We need the pieces that a wide wooden drawer slides on, one at each side of its case. The same piece, turned over, is used above to hold the drawer's tail down, so that makes four a cabinet and 480 a year.

It bridges a front and a back rail, both 22 mm thick. Each rail has a ledge on its facing edge, 12 wide and 11 above the underside. The rails are 352 apart below the ledges and 376 above. The running face must be level with the rails' tops.

Measure sideways from the edge of the drawer opening, outwards positive. Self-adhesive PTFE tape 12 wide lies from −13 to −1. A guide strip stands from 0 to 18. The cabinet's end panel is at 48.

The loaded drawer weighs 18 kg, so each lower piece carries 90 N. Each upper one takes up to 80 N. Indoor air, 35 to 65% humidity.

The piece has to carry tape and guide on one flat face, level with the rails. I make it 50 wide and centre it on the edge of the opening. That leaves 12 mm beside the tape and 7 beside the guide, and keeps it clear of the end panel.

It is beech, sawn from planed strip with the grain along its length. Beech planes to a hard, smooth face, which the tape's adhesive needs, so the piece stays unvarnished.

At 22 thick it matches the rails. Each end is lapped to half thickness: the upper 11 mm runs on 11.8 mm over the rail's ledge, with 0.2 mm of room for glue. The load then presses the lap onto its ledge instead of hanging on a glue line. With 90 N in the middle, bending is 90 × 364 / 4 / 4,033 = 2 MPa, so stiffness and glue area set the size, not strength.

The section has no left or right, and the same piece serves above and below.

CAD program (CadQuery, mm):

```python
"""Runner."""

import cadquery as cq

DEPTH = 520
STOCK = 22  # fronts, door frame, rails, plinth and frieze
BACK = 6
LEDGE = 12
LAP = STOCK / 2  # depth of the rebates in fronts, pilasters and rails
FIT = 0.2
REAR = DEPTH - BACK  # inner face of the backs
RAIL_W = 70
RUNNER_W = 50

between = REAR - STOCK - 2 * RAIL_W
runner = (
    cq.Workplane("XY")
    .rect(RUNNER_W, between)
    .extrude(LAP)
    .union(
        cq.Workplane("XY")
        .workplane(offset=LAP)
        .rect(RUNNER_W, between + 2 * (LEDGE - FIT))
        .extrude(STOCK - LAP)
    )
)

result = runner
```
